A tilting camera looks out of an acrylic dome on an underwater vehicle. Design the dry housing behind the dome, for 150 m of sea water. Positions are from the centre of its rear face: across, then up.

1. Dome: rim 84 mm across and 6 mm thick, clear inside to 65 mm. A ring 100 mm across holds it with six M3 screws on a 92 mm circle, each reaching 6 mm in. The seal is an O-ring of 72 x 2 mm.
2. The dome's centre, on the tilt axis, lies 6 mm ahead of your front face. The camera unit's base must sit 47 mm behind that centre.
3. The unit needs a 62 mm bore. Its two M3 screws stand at -2, ±22.
4. Two M10 x 1 cable glands, sealed under 16.5 mm collars, at ±20, 16.
5. Rear bracket: four M3 screws, 6 mm deep, at ±18, -2 and ±18, -18.
6. Quantity: 60 a year.

The housing is a cup with a closed back, so only the dome's joint and the two glands need seals. It is turned from an aluminium slug and hard-anodised.

The camera's base must lie 47 - 6 = 41 mm behind the front face. With an 11 mm floor the cup is 52 mm long. That thickness lets the M3 holes enter from both sides and still end blind: the rear ones, 8 mm deep with their core, leave 3 mm. Under 1.5 MPa the floor sees about 1.24 x 1.5 x 36²/11² = 20 MPa.

The bore is 65 mm, like the dome's, in a body of 72 mm. Its 3.5 mm wall carries 1.5 x 72/(2 x 3.5) = 15 MPa.

A flange, 100 mm across and 8 mm thick, takes the dome. Its O-ring groove is 1.6 mm deep, a squeeze of 20 %. The six M3 threads go right through the flange, which is safe because they lie outside the seal.

CAD program (build123d, mm):

```python
"""Camera housing."""

from build123d import *

PITCH = {2: 0.4, 3: 0.5, 4: 0.7, 5: 0.8, 6: 1, 8: 1.25, 10: 1, 12: 1, 16: 1, 32: 1}
SQUEEZE, GROOVE_WIDTH = 0.2, 1.3  # of an O-ring's cord
PORT_M = 10
HOUSING_D = 72
HOUSING_L = 52
HOUSING_FLOOR = 11
HOUSING_PORT, COMPASS_PORT, HOUSING_HOLES, HOUSING_THREAD = (20, 16), (-20, 16), (36, 16, 0, -10), 7
FLANGE_D, FLANGE_T, DOME_SCREW_R, DOME_SCREWS = 100, 8, 46, 6
DOME_R = 37
DOME_WALL = 4.5
DOME_SEAL, SMALL_CORD = 72, 2
BASE_SCREWS = ((-2, -22), (-2, 22))
Z = Vector(0, 0, 1)
DOWN = (Align.CENTER, Align.CENTER, Align.MAX)
SIDES = (-1, 1)


def at(origin, z_dir=Z, x_dir=None):
    return Plane(origin=origin, x_dir=x_dir, z_dir=z_dir).location


def grid(dx, dy, x=0, y=0):
    return [(x + i * dx / 2, y + j * dy / 2) for i in SIDES for j in SIDES]


def half_section(*corners):
    """The half section of a round piece from (diameter, z) or (diameter, z, chamfer)."""
    with BuildSketch(Plane.XZ) as sketch:
        with BuildLine():
            Polyline([(c[0] / 2, c[1]) for c in corners], close=True)
        make_face()
        for d, z, *bevel in corners:
            if bevel:
                chamfer(sketch.vertices().sort_by_distance((d / 2, z, 0))[0], bevel[0])
    return sketch.sketch


def blind(d, depth):
    Cylinder(d / 2, depth, align=DOWN, mode=Mode.SUBTRACT)


TAP_DEPTH = {2: 5.2, 3: 6.5, 4: 8.2, 5: 11.5}


def tapped(m, depth=None):
    """A blind thread, with its core hole two pitches deeper."""
    depth = depth or TAP_DEPTH[m]
    blind(m, depth)
    blind(m - PITCH[m], depth + 2 * PITCH[m])


DOME_BORE, DOME_GROOVE = 2 * (DOME_R - DOME_WALL), DOME_SEAL + 2 * SMALL_CORD * GROOVE_WIDTH

flange, groove = HOUSING_L - FLANGE_T, HOUSING_L - SMALL_CORD * (1 - SQUEEZE)
with BuildPart() as cup:
    revolve(half_section((0, 0), (HOUSING_D, 0, 1), (HOUSING_D, flange), (FLANGE_D, flange, 0.5), (FLANGE_D, HOUSING_L, 0.5),
                         (DOME_BORE, HOUSING_L, 0.5), (DOME_BORE, HOUSING_FLOOR), (0, HOUSING_FLOOR)), Axis.Z)
    revolve(half_section((DOME_SEAL, groove), (DOME_GROOVE, groove), (DOME_GROOVE, HOUSING_L), (DOME_SEAL, HOUSING_L)), Axis.Z, mode=Mode.SUBTRACT)
    with PolarLocations(DOME_SCREW_R, DOME_SCREWS):
        Hole(3 / 2)
    with Locations(HOUSING_PORT, COMPASS_PORT):
        Hole(PORT_M / 2)
    with Locations([(x, y, HOUSING_FLOOR) for x, y in BASE_SCREWS]):
        tapped(3)
    with Locations([at((x, y, 0), -Z) for x, y in grid(*HOUSING_HOLES)]):
        tapped(3, HOUSING_THREAD)

result = cup.part
```
